A sprung drive arm with motor and wheel hangs in this housing, and the whole module screws into the robot from below. Coordinates in mm: x forward of the axle, y left of the robot's middle, z above the floor.

- Robot's floor: underside z 19, screws at (86, 101), (−47.5, 136), (10, 97.5)
- Arm: pivots on a 4 x 35 steel pin at x 72, z 22, from y 104 to 139, and drops 24 degrees; its barrel, 8.5 across, lies from y 108.3 to 136.1, and a tail ahead of it ends the drop against the housing at z 26.25
- Raised arm: rests upward with 50 N through a pad at x −4 to 4, y 126 to 132.5, top z 62
- Tyre: 72.6 across, y 110 to 125, centre z 36
- Motor: 27.7 across at x 51.5, z 45.6, reaching in to about y 80 with its encoder
- Motor's cable: 3 mm, up through the housing at (63, 83), with a six-way JST PH plug that must pass too
- Tension spring, 9 N, along y 134, z 69.3, from the arm's horn at x 56 rearward
- Microswitch, 13.3 x 5.3 x 6.5, centred at (82, 123.5), pressed from below by the dropping arm

Room above the robot's floor: x −42 to 88, y 103 to 146, z to 77, without the front outer corner beyond a line from (54, 146) to (80, 138), where a floor sensor stands; for the motor also x 24.5 to 82, y 75 to 103, z to 66. One per robot, 15,000 a year.

The arm and its wheel enter from below, so the housing is a deep cap that draws off its core: ABS, injection moulded, with 2 mm walls and a 2.4 mm flange for the three screws. Its ceiling at z 73.5 clears the raised tyre by 1.2.

The pin presses into a blind hole, 3.95 across, through two cheeks with 3.3 mm of wall behind it. That hole lies across the draw, so it gets the tool's slide. Solid up to the roof, the outer cheek would be up to 5 mm thick, which would sink and slow the cycle. So its outer face steps in above z 28, from x 68.5 forward, and leaves 2 mm of wall. The foot below that holds the pin and stays up to 5 mm thick, so it still cools last and may sink a little. So may the inner cheek, which is 3 to 4 mm thick up to the roof.

A 2.5 mm rib hangs from the roof to z 62, straight above the axle, and takes the 50 N: on about 18 mm² that is 2.8 MPa. It stands 2 mm outboard of the tyre. The roof above it is the weak spot: a 2 mm plate, 36 mm wide between its walls, which would bend at about 20 MPa under the 50 N from a rib only 12 mm long. That is near half of ABS's yield, and about twice what it should bear for long. So the rib runs on along the roof from the rear wall to the front wall, with its lower edge at z 66 beyond the 12 mm above the axle. Rib and roof together have a second moment of about 380 mm⁴ and, as a beam on a springy bed, spread the 50 N over about 75 mm of roof, or 0.67 N per mm. At 22 and 14 mm from the walls that bends the plate by 0.67 x 22 x 14 / 36 = 5.7 N mm per mm, which is 6 x 5.7 / 2² = 8.6 MPa. The long rib clears the arm's case, which reaches z 64.4, by 1.6. It is thicker than the roof, which may sink a little along it, but inside the robot nobody sees that.

The spring hooks on a 4.5 mm peg at x −34. Two windows in the roof give access to its hooks; between them the roof stays whole, since it carries the rib.

A low porch in front has a seat for the microswitch, and two snap arms ahead of it hold the switch there, so it needs no screws, and a hole under it lets the plunger through.

CAD program (FreeCAD, mm):

```python
"""Left wheel housing."""

import math
import FreeCAD as App
import Part
from FreeCAD import Vector

DRAFT, LEAST_DRAFT, LEAD_IN = 1, 0.6, 0.3
FLOOR = 19
CLEAR = 3.2
PIVOT = (72, 22)
BARREL_D = 8.5
BARREL_IN = 108.3
BARREL_OUT = 136.1
PIVOT_SEAT = 3.95
PIVOT_IN = 104
PIVOT_L = 35
CHEEK_X = 66.2
HORN = (56, 69.3)
SPRING_PEG_X = -34
SPRING_PEG_D = 4.5
SPRING_Y = 134
STOP_Z = 62
STOP_RIB = (127, 129.5)  # the arm's rest stands clear between the tyre and the spring
HOUSING_Z, HOUSING_TOP, MOTOR_BOX_TOP, HOUSING_WALL = 16.6, 75.5, 64.5, 2
HOUSING_REAR, HOUSING_FRONT, HOUSING_IN, HOUSING_OUT, MOTOR_BOX_X, MOTOR_BOX_Y = -41.4, 79.3, 103.6, 145.3, 25, 75.6
HOUSING_PLAN = [(HOUSING_REAR, HOUSING_IN), (HOUSING_FRONT, HOUSING_IN), (HOUSING_FRONT, 137.8), (54, HOUSING_OUT), (HOUSING_REAR, HOUSING_OUT)]
HOUSING_EARS = [(86, 101), (-47.5, 136), (10, 97.5)]
PORCH_X, PORCH_Y, PORCH_ROOF = 87, (113, 135.3), 28
SWITCH_AT, SWITCH_SIZE, SNAP_Y = (82, 123.5), (5.3, 13.3, 6.5), 4
PLUG_SLOT = (52, 68, 80.5, 87.5)
TAIL_STOP = PIVOT[1] + BARREL_D / 2
SNAP_X, SNAP_Z = SWITCH_AT[0] + SWITCH_SIZE[0] / 2 + 0.15, PORCH_ROOF + SWITCH_SIZE[2] + 0.1


def rect(x0, x1, y0, y1):
    return [(x0, y0), (x1, y0), (x1, y1), (x0, y1)]


def strip(a, b, width):
    """A straight bar from a to b."""
    length = math.dist(a, b)
    dx = -(b[1] - a[1]) / length * width / 2
    dy = (b[0] - a[0]) / length * width / 2
    return [(a[0] - dx, a[1] - dy), (b[0] - dx, b[1] - dy), (b[0] + dx, b[1] + dy), (a[0] + dx, a[1] + dy)]


def outline(points, z, inset=0, r=0):
    """Wire of a convex, counterclockwise polygon with corners of radius r, then moved inwards by inset."""
    corners = [Vector(px, py, z) for px, py in points]
    up = Vector(0, 0, 1)
    bends = []
    for before, at, after in zip(corners[-1:] + corners[:-1], corners, corners[1:] + corners[:1]):
        a = up.cross(at - before).normalize()
        b = up.cross(after - at).normalize()
        inwards = (a + b) * (1 / (1 + a.dot(b)))
        if r:
            centre, radius = at + inwards * r, r - inset
            middle = (a + b).normalize()
            bends.append((centre - a * radius, centre - middle * radius, centre - b * radius))
        else:
            bends.append((at + inwards * inset,))
    edges = []
    for bend, following in zip(bends, bends[1:] + bends[:1]):
        if r:
            edges.append(Part.Arc(*bend).toShape())
        edges.append(Part.makeLine(bend[-1], following[0]))
    return Part.Wire(edges)


def rise(points, z0, z1, taper=DRAFT, r=0, inset=0):
    """A prism from height z0 to z1, up or down, narrowing by the draft angle."""
    narrowing = abs(z1 - z0) * math.tan(math.radians(taper))
    return Part.makeLoft([outline(points, z0, inset, r), outline(points, z1, inset + narrowing, r)], True, True)


def discs(d, centres, z0, z1, taper=0):
    h = z1 - z0
    if taper:
        top = d / 2 - h * math.tan(math.radians(taper))
        return [Part.makeCone(d / 2, top, h, Vector(cx, cy, z0)) for cx, cy in centres]
    return [Part.makeCylinder(d / 2, h, Vector(cx, cy, z0)) for cx, cy in centres]


def across(points, y0, y1):
    """Extrudes a side view of (x, z) from y0 to y1."""
    corners = [Vector(px, y0, pz) for px, pz in points]
    return Part.Face(Part.makePolygon(corners + corners[:1])).extrude(Vector(0, y1 - y0, 0))


def wheel_opening(grow, z0, z1):
    return [
        rise(HOUSING_PLAN, z0, z1, r=3, inset=-grow),
        rise(rect(MOTOR_BOX_X, HOUSING_FRONT, MOTOR_BOX_Y, HOUSING_IN + 10), z0, z1, inset=-grow),
        rise(rect(PIVOT[0], PORCH_X, *PORCH_Y), z0, z1, inset=-grow),
    ]


def housing_body(inset):
    body = rise(HOUSING_PLAN, HOUSING_Z, HOUSING_TOP - inset, LEAST_DRAFT, 4, inset)
    motor_box = rise(rect(MOTOR_BOX_X + inset, HOUSING_FRONT - inset, MOTOR_BOX_Y + inset, HOUSING_IN + 10), HOUSING_Z, MOTOR_BOX_TOP - inset, LEAST_DRAFT, 4 - inset)
    porch = rise(rect(PIVOT[0], PORCH_X - inset, PORCH_Y[0] + inset, PORCH_Y[1] - inset), HOUSING_Z, TAIL_STOP if inset else PORCH_ROOF)
    return body.fuse(motor_box).removeSplitter().fuse(porch).removeSplitter()


def snap_strips(x0, x1, half, z0, z1):
    return [rise(rect(x0, x1, y - half, y + half), z0, z1, LEAST_DRAFT) for y in (SWITCH_AT[1] - SNAP_Y, SWITCH_AT[1] + SNAP_Y)]


def pivot_hole(end):
    """Blind, with a lead-in where the pin enters."""
    r, mouth = PIVOT_SEAT / 2, PIVOT_IN + PIVOT_L
    profile = [(0, PIVOT_IN), (r, PIVOT_IN), (r, mouth), (r + LEAD_IN, mouth + 2 * LEAD_IN), (r + LEAD_IN, end), (0, end)]
    corners = [Vector(PIVOT[0] + px, py, PIVOT[1]) for px, py in profile]
    face = Part.Face(Part.makePolygon(corners + corners[:1]))
    return face.revolve(Vector(PIVOT[0], 0, PIVOT[1]), Vector(0, 1, 0), 360)


ceiling, (x, y), (long, wide, _) = HOUSING_TOP - HOUSING_WALL, SWITCH_AT, SWITCH_SIZE
tabs = [(HOUSING_FRONT - 2, 101), (HOUSING_REAR + 1, 136), (10, HOUSING_IN + 1)]
flange = wheel_opening(2.5, HOUSING_Z, FLOOR)
flange += discs(10, HOUSING_EARS, HOUSING_Z, FLOOR, DRAFT)
flange += [rise(strip(ear, root, 9.9), HOUSING_Z, FLOOR) for ear, root in zip(HOUSING_EARS, tabs)]
flange = flange[0].multiFuse(flange[1:]).removeSplitter()

room = housing_body(HOUSING_WALL)
for tool in (
    # Cheeks with 3.3 of wall behind the pivot pin, a web that the pin is pressed home against, and the rib on which the arm rests
    rise(rect(CHEEK_X, HOUSING_FRONT, HOUSING_IN + 0.8, BARREL_IN + 0.2), ceiling, HOUSING_Z, LEAST_DRAFT),
    rise(rect(CHEEK_X, HOUSING_FRONT, BARREL_OUT - 0.2, HOUSING_OUT), ceiling, HOUSING_Z, LEAST_DRAFT),
    rise(rect(PIVOT[0] - 1.5, PIVOT[0] + 1.5, PIVOT_IN - 2.5, HOUSING_IN + 3), MOTOR_BOX_TOP, HOUSING_Z, LEAST_DRAFT),
    rise(rect(-6, 6, *STOP_RIB), ceiling, STOP_Z, LEAST_DRAFT),
    # The rib runs on from the rear wall to the front wall, above the arm's case, and stiffens the roof
    rise(rect(HOUSING_REAR, HOUSING_FRONT, *STOP_RIB), ceiling, STOP_Z + 4, LEAST_DRAFT),
):
    room = room.cut(tool)
room = room.removeSplitter()

p = housing_body(0).fuse(flange).removeSplitter()
p = p.cut(room)
# Above the pivot pin the outer cheek steps in, to the thickness of the other walls
p = p.cut(rise(rect(CHEEK_X + 2.3, HOUSING_FRONT, BARREL_OUT - 0.2 + HOUSING_WALL, HOUSING_OUT), HOUSING_TOP, PIVOT[1] + 6, LEAST_DRAFT))
p = p.cut(discs(CLEAR, HOUSING_EARS, HOUSING_Z, FLOOR))
# Windows over the spring's hooks, and the shelf with its peg; between them the roof carries the robot
for start, end in ((HOUSING_REAR + 2.3, SPRING_PEG_X + 10), (HORN[0] - 14, HORN[0] + 6)):
    p = p.cut(rise(rect(start, end, SPRING_Y - 4.3, SPRING_Y + 4.3), HOUSING_TOP, HORN[1] - 3.7, DRAFT))
p = p.fuse(rise(rect(HOUSING_REAR + 1.5, SPRING_PEG_X + 3.5, SPRING_Y - 3, SPRING_Y + 3), HORN[1] - 6.5, HORN[1] - 3.7)).removeSplitter()
p = p.fuse(discs(SPRING_PEG_D, [(SPRING_PEG_X, SPRING_Y)], HORN[1] - 3.7, HOUSING_TOP, LEAST_DRAFT)).removeSplitter()
# Seat of the drop switch, and two snap arms with windows under their barbs
p = p.fuse(rise(rect(HOUSING_FRONT - 1.5, PORCH_X - 0.3, PORCH_Y[0] + 0.3, PORCH_Y[1] - 0.3), PORCH_ROOF, PORCH_ROOF + 2.5)).removeSplitter()
p = p.cut(rise(rect(x - long / 2 - 0.05, PORCH_X, y - wide / 2 - 0.15, y + wide / 2 + 0.15), PORCH_ROOF, PORCH_ROOF + 2.5, 0)).removeSplitter()
p = p.fuse(snap_strips(SNAP_X - 0.7, SNAP_X + 1.3, 1.6, PORCH_ROOF, SNAP_Z + 1.8)).removeSplitter()
p = p.cut(snap_strips(SNAP_X - 1.2, SNAP_X, 1.9, TAIL_STOP, SNAP_Z))
p = p.cut(across([(SNAP_X - 0.8, SNAP_Z + 0.3), (SNAP_X + 0.2, SNAP_Z + 2), (SNAP_X - 0.8, SNAP_Z + 2)], *PORCH_Y))
p = p.cut(discs(2.6, [SWITCH_AT], TAIL_STOP, PORCH_ROOF))
p = p.cut(rise(rect(*PLUG_SLOT), MOTOR_BOX_TOP - HOUSING_WALL, MOTOR_BOX_TOP, 0, 1.5))
p = p.cut(pivot_hole(HOUSING_OUT))

result = p.removeSplitter()
Part.show(result)
```
